The rudder of a survey drone is a hollow wedge behind its lower fin. A flat skin 1 mm thick forms the right side. This part forms the left side, front and ends.

Datum: lower end of the hinge line, which lies on the inside of the right skin.
- The opening in the fin is 162 mm high and 42 mm deep, back to a straight trailing edge.
- The fin is 9.8 mm thick at the hinge line and about 2.8 mm at the trailing edge, with flat sides.
- A cloth hinge is bonded to the skin as far as 5.5 mm behind the line.
- The rudder swings 25 degrees each way without touching the fin.
- A control horn 1.5 mm thick and 12 mm wide passes through, 97 mm up and 23 mm aft. A block inside supports it.
- Air load about 2 N. Tail mass counts.
- Full sun.
- 120 a year.

Two newtons and a wish for a light tail point to a thin shell. I vacuum-form it from ASA, 0.5 mm thick, over a one-sided tool. It is an open tray whose rim bonds to the flat skin, and together they make a closed, stiff wedge.

The front wall starts 6 mm behind the hinge line, just clear of the cloth. It leans back 24 degrees, so its far edge is about 9 mm behind the line. At 25 degrees of swing toward the pan side, that edge still stays about 5 mm behind the hinge line and clears the fin.

The end walls slope about 4 degrees so that the tray leaves its tool. They also keep clear of the opening's ends.

A slot 1.7 mm wide lets the horn through. It is routed after forming.

CAD program (CadQuery, mm):

```python
"""Rudder pan. The origin is on the hinge line at the horn, 97 mm above the line's lower end; x runs up, y aft and z to the right, so the "upper" skin is the right one and the "lower" the left."""

import math
import cadquery as cq

PARTING = 0.08
POD_WALL = 1.0
FIN_SLOPE = 0.085  # of the flat rear of the fin's aerofoil, on either side
EDGE = 1.4  # half the trailing edge's thickness
FIN_TE = 784

X0, X1 = 30, 192
HINGE_Y = FIN_TE - 42
SERVO_X = 127
HINGE_GAP, END_GAP = 1.2, 1
PAN_WALL = 0.5
PAN_FRONT = 6
HORN_T, HORN_Y, HORN_W = 1.5, 23, 12

# The pan hangs from the inside of the upper skin; the lower skin is its floor.
tilt = math.atan(FIN_SLOPE)
half = FIN_SLOPE * (FIN_TE - EDGE / 2 - HINGE_Y) + EDGE
drop = 2 * half - POD_WALL / math.cos(tilt)
floor_slope = math.tan(2 * tilt)
floor_z = -drop * math.cos(tilt) / math.cos(2 * tilt)  # under the hinge line

low = X0 + END_GAP - SERVO_X
high = X1 - END_GAP - SERVO_X
aft = (FIN_TE - 0.2 - HINGE_Y) / math.cos(tilt)


def wall_line(y, lean):
    """Top and bottom points (y, z) of a wall that passes y at z = 0 and leans by lean per mm of height."""
    z = (floor_z + floor_slope * y) / (1 - floor_slope * lean)
    return [(y - lean * PARTING, -PARTING), (y + lean * z, z)]


def pan_body():
    """The wedge under a surface's flat skin: bevelled in front to clear the fin, drafted at the ends."""
    front_wall = wall_line(PAN_FRONT, -math.tan(math.radians(24)))
    aft_wall = wall_line(aft, 0.1)
    depth = 10
    ends = (
        cq.Workplane("XZ")
        .polyline([(low, 0), (high, 0), (high - 0.07 * depth, -depth), (low + 0.07 * depth, -depth)])
        .close()
        .extrude(60, both=True)
    )
    return (
        cq.Workplane("YZ")
        .polyline(front_wall + aft_wall[::-1])
        .close()
        .extrude(120, both=True)
        .intersect(ends)
    )


horn_slot = (
    cq.Workplane("XY")
    .center(0, HORN_Y)
    .slot2D(HORN_W + HORN_T + 0.2, HORN_T + 0.2, 90)
    .extrude(-40)
)

result = pan_body().faces(">Z").shell(-PAN_WALL).cut(horn_slot)
```
